- Lower half of a clamp that holds a helicopter's landing-gear tube under its belly. Four per aircraft, twelve a year.
- The tube is 58 mm across and runs level. Its axis is the datum.
- The upper half is already there: 60 mm long along the tube, 102 mm across it, with its flat face 1 mm above the axis. On the two rear clamps it also has a lug that runs on aft, clear of the cap.
- Four M6 x 60 screws come from below, 13 mm to each side of the middle along the tube and 40 mm to each side across it. Their nuts start about 41 mm above the axis.
- Worst load: a hard landing on one skid levers the tube down out of the far clamp with 7.6 kN.
- Nothing may hang more than 100 mm below the axis.
- Mud, stones and rain.

The cap has to pull the tube up and carry 7.6 kN back into four screws, 1.9 kN each. I mill it from a 6061-T6 block, 60 mm long and 102 mm across like its partner.

The bore is 58 mm, the tube's own size, but the cap's flat face stops 1 mm short of the axis. With the upper half that leaves a 2 mm gap, so the screws squeeze the tube before the faces can meet.

Under the screws the flanges are 13 mm thick. Their heads then sit 14 mm below the axis, and a 60 mm screw reaches right through its nut. Round the tube the wall is about 5 mm: 3.8 kN a side on 60 x 4.8 mm is 13 MPa of straight pull. The wall is thinnest 16 mm under the axis, and there the screws stand 13.1 mm outside its middle, so they bend it too: 3.8 kN x 13.1 mm is 50 N m, and on 60 x 4.8² / 6 = 230 mm³ that is 216 MPa. Together it is about 230 MPa, and 6061-T6 yields at 240 MPa. That leaves hardly anything in hand, except that the tube fills the bore and keeps the wall from curling in, which the sum leaves out. Because the gap stays open, tightening bends the wall in the same way. The screws therefore get 2 N m, about 1.7 kN each, and threadlocker; the 10 N m that an M6 usually gets could bend the cap for good.

The outside slopes in to the crown instead of standing square, which saves weight. The inner corners have a 6.5 mm radius for the cutter and still clear the screw heads. The lowest point is 34 mm under the axis.

The part in build123d (millimetres):

```python
"""Skid cap, drawn upside down: x runs along the tube, and z points down from the tube's axis."""

from build123d import *

X = Vector(1, 0, 0)
Z = Vector(0, 0, 1)
UP = (Align.CENTER, Align.CENTER, Align.MIN)
CLEAR = {3: 3.4, 4: 4.5, 5: 5.5, 6: 6.6, 8: 9, 10: 11}
GEAR_D = 58
CLAMP_W = 60
CLAMP_L = 102
CLAMP_BOLTS = [(x, y) for x in (-13, 13) for y in (-40, 40)]


def rounded(corners, inset=0):
    """A flat outline through corners (u, v) or (u, v, radius), drawn in by inset."""
    with BuildSketch(mode=Mode.PRIVATE) as outline:
        Polygon(*[c[:2] for c in corners], align=None)
        for u, v, *radius in corners:
            if radius and radius[0]:
                fillet(outline.vertices().sort_by_distance((u, v, 0))[0], radius[0])
        if inset:
            offset(amount=-inset, kind=Kind.INTERSECTION)
    face = outline.sketch.face()
    return face if face.normal_at().Z > 0 else -face


def across(face, x0=-500, x1=500):
    """A side view (y, z), drawn out from x0 to x1."""
    return Solid.extrude(Plane.YZ.offset(x0) * face, (x1 - x0, 0, 0))


def place(origin, z, x=None):
    return Plane(origin, x_dir=x, z_dir=z).location


def drill(mouths, way, d, depth, lead_in=0):
    with Locations(*[place(mouth, way) for mouth in mouths]):
        Cylinder(d / 2, depth, align=UP, mode=Mode.SUBTRACT)
        if lead_in:
            Cone(d / 2 + lead_in, d / 2, lead_in, align=UP, mode=Mode.SUBTRACT)


def saddle(outline):
    """One half of a split clamp round the tube."""
    with BuildPart() as piece:
        add(across(rounded(outline), -CLAMP_W / 2, CLAMP_W / 2))
        drill([(-CLAMP_W / 2, 0, 0)], X, GEAR_D, CLAMP_W)
        drill([(x, y, 0) for x, y in CLAMP_BOLTS], Z, CLEAR[6], 40)
    return piece.part


half = CLAMP_L / 2

result = saddle([(-half, 1, 1), (half, 1, 1), (half, 14, 2), (31, 14, 6.5), (19, 34, 20), (-19, 34, 20), (-31, 14, 6.5), (-half, 14, 2)])
```
